Design the lug by which a crane picks up an indoor dry-type transformer of about 1350 kg. Four are fitted, but two must be able to carry it all. That is 1350 x 9.81 / 2 = 6.6 kN on one lug, pulled straight up.

The lug stands on the top face of a horizontal channel clamp of S355, 48 mm wide with a 5.3 mm web. Take that top face as datum. The lug's back is flush with the back of the web, and the flange runs out in front of it, under the shackle. The shackle needs a 26 mm hole, and its eyes must turn without touching the flange. Nothing may rise more than 190 mm above the datum.

The unit stands in a dry, locked room. We need 1200 lugs a year.

The lug has to pass 6.6 kN from a shackle into the clamp's top. A flat plate does this, so I laser-cut it from 10 mm S355, the clamp's own grade, and weld it on by its lower edge. It is painted with the clamp.

The plate is 52 wide. Beside the 26 mm hole, 2 x 13 x 10 = 260 mm² remain, so the pull gives 6600 / 260 = 25 MPa. That is for an upright pull; slanted slings also bend the plate and need a test.

The hole's centre is 50 above the flange, so a shackle eye 90 across turns with 5 mm to spare. The plate is 79 high, which leaves 16 mm above the hole. The top corners are cut off by 8 mm. This costs no strength, as 20 mm still remain between hole and cut.

The part in build123d (millimetres):

```python
"""Lifting lug, drawn lying down: its lower edge, y = 0, stands on the clamp's top face, and its back is z = 0."""

from build123d import *

LUG_W = 52
LUG_H = 79
LUG_T = 10
LUG_HOLE = 26
LUG_HOLE_Z = 50
LUG_CORNER = 8
width = LUG_W
height = LUG_H
t = LUG_T
corner = LUG_CORNER
hole = LUG_HOLE
hole_y = LUG_HOLE_Z

with BuildPart() as part:
    with BuildSketch() as outline:
        Rectangle(width, height, align=(Align.CENTER, Align.MIN))
        chamfer(outline.vertices().group_by(Axis.Y)[-1], corner)
    extrude(amount=t)
    with Locations((0, hole_y)):
        Hole(hole / 2)

result = part.part
```
